Last shaft of a two-stage gearbox in a hand-held sander. It takes 3.2 Nm from a spur wheel and hands it to a long drive shaft at up to 1,600 rpm.

Along the axis from the gearbox's joint face:

- bronze bush, 6 mm bore, from −8 to 0;
- wheel, 8 mm bore, from 8.5 to 17.5, with a slot for a 3 × 3 × 8 mm key; 195 N at its teeth;
- ball bearing 10 × 30 × 9 mm, from 29 to 38;
- drive shaft with a 6 mm square end, which starts at 39.5 and must be free to slide out forward;
- the spindle leaves through a hole that narrows to 15 mm, and must end short of 51.5.

The wheel goes on from the bush's end. Greased inside the case; 20,000 a year.

The diameters step up from the bush to the outlet: 6, 8, 10 and 14 mm. Each neighbour slides on from the small end and meets a shoulder, and a circlip holds wheel and bearing from the other side.

The key sits 1.8 mm deep and stands 1.2 mm proud. At 4 mm radius 3.2 Nm is 800 N, which over 5 mm of straight key gives 133 MPa on the flank. Counted on the 6.2 mm left beside the keyway, the shaft sees about 70 MPa in torsion.

The outlet has a broached 6.1 mm square socket, 12 mm deep. Its round pilot runs 2 mm deeper to take the broach's chips. The 14 mm head leaves 2.7 mm outside the square's corners and passes the case's hole.

Case-hardened 16MnCr5 gives a hard journal for the bush and a socket that resists fretting, over a tough core. The seats are ground after hardening; the bearing's is 10.01 mm for a light press.

The model, in OpenSCAD:

```openscad
// Output spindle.

$fn = 96;

GEAR_2 = [8.5, 17.5];
BUSH_L = 8;
CASE_BEARING_Z = 29;
OUTPUT_BORE = 8;
OUTPUT_KEY = [3, 8, 1.8];  // width, length, depth
SOCKET = 6.1;
SOCKET_PILOT = 6.3;
SOCKET_L = 12;
SHAFT_Z = 39.5;
eps = 0.01;

JOURNAL = [[5.4, 0.3 - BUSH_L], [5.97, 0.6 - BUSH_L], [5.97, 0.3]];
OUTPUT_SPINDLE = [
    each JOURNAL, [7.4, 0.3], [7.98, 0.6], [7.98, GEAR_2[1]], [9.4, GEAR_2[1]], [10.01, GEAR_2[1] + 0.3],
    [10.01, CASE_BEARING_Z + 9], [14, CASE_BEARING_Z + 9], [14, SHAFT_Z + SOCKET_L - 0.5]
];
OUTPUT_GROOVES = [[7.6, GEAR_2[0] - 0.9, GEAR_2[0]], [9.6, CASE_BEARING_Z - 1.1, CASE_BEARING_Z]];  // DIN 471 8 and 10
OUTPUT_SOCKET = [OUTPUT_SPINDLE[len(OUTPUT_SPINDLE) - 1][1], SHAFT_Z - 0.5, SHAFT_Z - 2.5];

// A profile of [diameter, z] revolved about z.
module turned(profile) {
    rotate_extrude()
        polygon([for (p = profile) [p[0] / 2, p[1]]]);
}

// A broached square with its pilot hole, which runs on for the chips.
module socket(mouth, floor_z, drilled) {
    point = drilled - SOCKET_PILOT * 0.3;
    translate([-SOCKET / 2, -SOCKET / 2, floor_z])
        cube([SOCKET, SOCKET, mouth - floor_z + eps]);
    turned([[0, mouth + eps], [SOCKET_PILOT, mouth + eps], [SOCKET_PILOT, drilled], [0, point]]);
}

// The key in its place on a seat of diameter d.
module keyed(d, faces, key) {
    width = key[0];
    length = key[1];
    depth = key[2];
    translate([d / 2 - depth, 0, (faces[0] + faces[1]) / 2])
        rotate([0, 90, 0])
            linear_extrude(width)
                hull()
                    for (x = [-1, 1])
                        translate([x * (length - width) / 2, 0])
                            circle(d = width);
}

// A turned shaft with its grooves [diameter, from, to].
module shaft(profile, grooves) {
    difference() {
        turned([[0, profile[0][1]], each profile, [0, profile[len(profile) - 1][1]]]);
        for (g = grooves)
            turned([[g[0], g[1]], [30, g[1]], [30, g[2]], [g[0], g[2]]]);
    }
}

difference() {
    shaft(OUTPUT_SPINDLE, OUTPUT_GROOVES);
    keyed(OUTPUT_BORE, GEAR_2, OUTPUT_KEY);
    socket(OUTPUT_SOCKET[0], OUTPUT_SOCKET[1], OUTPUT_SOCKET[2]);
}
```
